- Holds the air switch that stops a gun washer's pump when the lid lifts.
- Datum: the tank's outer wall, and the underside of its rim. The rim overhangs the wall by 29 mm and is 31 mm high.
- Fixing points: two M5 screws through the wall, 98 mm apart, 20 mm below the rim.
- Switch: 22 x 42 x 36 mm high, its back 44.5 mm out from the wall. Two M4 screws in its back, one above the other, 16 mm apart, the upper 19 mm below the rim, both 69 mm behind the front fixing screw. It must adjust 2.5 mm up and down.
- Two 6 mm air tubes leave its front end, 33 mm out, 20 and 35 mm below the rim. They mustn't chafe.
- A striker on the lid comes down onto the switch's roller from above, 55 mm wide, reaching 42.5 mm out, its front edge 23 mm behind the front fixing screw.
- Knocks from passers-by, solvent splash.
- Earth: the tank is plastic, so the bracket is earthed through its rear fixing screw, which carries a lead inside the tank.
- 1,000 a year.

The switch has to sit outside the overhanging rim, so the bracket must bridge out from the wall and stay stiff enough to hold a trip point. A hat section does that: two feet on the wall, two webs and a face 46 mm out. It also boxes the switch in on three sides against knocks.

I use 1.5 mm stainless, laser cut and folded, feet first and then webs, all to one radius. Feet and webs are cut away where the rim is, with 1.5 mm clear at its side and 4 mm below. The top stays open between the webs, 72.5 mm apart, so the 55 mm striker drops in freely.

The switch screws go through upright slots, 4.5 x 9.5 mm, which give the 2.5 mm each way. The front web has two 10 mm holes for rubber grommets, so the tubes never touch a sheet edge. The feet have plain 5.5 mm holes. The steel stays bare, so that the rear screw's head earths it. Tumbling takes off the burrs.

The part in CadQuery (millimetres):

```python
"""Switch bracket, drawn where it sits on the washer.

The tank's outer wall is at x = 276, the underside of its rim at z = 996; the front is towards -Y.
"""

import cadquery as cq

TOP = 1027
COLLAR = (552, 442)
RIM = (610, 514)
SHEET = 1.5
BEND_R = 1.5
SCREW_HOLE = 5.5
BRACKET_X, BRACKET_Y, BRACKET_Z, BRACKET_FOOT, BRACKET_NOTCH = 322, (104, 178), (950, 1025), 21, (306.5, 992)
BRACKET_SCREWS = [(BRACKET_Y[0] - 12, 976), (BRACKET_Y[1] + 12, 976)]
SWITCH_SCREWS, BRACKET_HOLES = [(161, 977), (161, 961)], [(114, 1007), (121, 998)]
SWITCH_PORTS, SWITCH_HOLE, SPARE_HOLE, TUBE_HOLE = [(309, 976), (309, 961)], 4.5, 3, 10
SWITCH_SLOT = SWITCH_HOLE + 5  # the switch is set 2.5 up or down in slots under its screw heads


def pierce(d, plane, origin, points, depth=4):
    return cq.Workplane(plane, origin=origin).pushPoints(points).circle(d / 2).extrude(depth, both=True)


def round_bends(body, corners, radius):
    """Round the upright edges at the given corners of the section."""
    z = (BRACKET_Z[0] + BRACKET_Z[1]) / 2
    edges = [body.edges("|Z").edges(cq.selectors.NearestToPointSelector((x, y, z))).val() for x, y in corners]
    return body.newObject(edges).fillet(radius)


H = SHEET / 2
BACK = COLLAR[0] / 2
Y0, Y1 = BRACKET_Y

# corners on the inside and the outside of the four bends
INNER = [
    (BACK + SHEET, Y0 - H),
    (BRACKET_X - SHEET, Y0 + H),
    (BRACKET_X - SHEET, Y1 - H),
    (BACK + SHEET, Y1 + H),
]
OUTER = [
    (BACK, Y0 + H),
    (BRACKET_X, Y0 - H),
    (BRACKET_X, Y1 + H),
    (BACK, Y1 - H),
]

bracket = (
    cq.Workplane("XY", origin=(0, 0, BRACKET_Z[0]))
    .polyline([
        (BACK, Y0 - BRACKET_FOOT),
        (BACK + SHEET, Y0 - BRACKET_FOOT),
        INNER[0],
        OUTER[1],
        OUTER[2],
        INNER[3],
        (BACK + SHEET, Y1 + BRACKET_FOOT),
        (BACK, Y1 + BRACKET_FOOT),
        OUTER[3],
        INNER[2],
        INNER[1],
        OUTER[0],
    ])
    .close()
    .extrude(BRACKET_Z[1] - BRACKET_Z[0])
)
bracket = round_bends(bracket, INNER, BEND_R)
bracket = round_bends(bracket, OUTER, BEND_R + SHEET)

notch = cq.Workplane("XY", origin=(0, 0, BRACKET_NOTCH[1])).box(
    BRACKET_NOTCH[0], RIM[1], TOP - BRACKET_NOTCH[1], centered=False
)
bracket = bracket.cut(notch)  # clears the rim

bracket = bracket.cut(pierce(SCREW_HOLE, "YZ", (BACK, 0, 0), BRACKET_SCREWS))
slots = (
    cq.Workplane("YZ", origin=(BRACKET_X, 0, 0))
    .pushPoints(SWITCH_SCREWS)
    .slot2D(SWITCH_SLOT, SWITCH_HOLE, 90)
    .extrude(-SHEET)
)
bracket = bracket.cut(slots)
bracket = bracket.cut(pierce(SPARE_HOLE, "YZ", (BRACKET_X, 0, 0), BRACKET_HOLES))
bracket = bracket.cut(pierce(TUBE_HOLE, "XZ", (0, Y0, 0), SWITCH_PORTS))

result = bracket
```
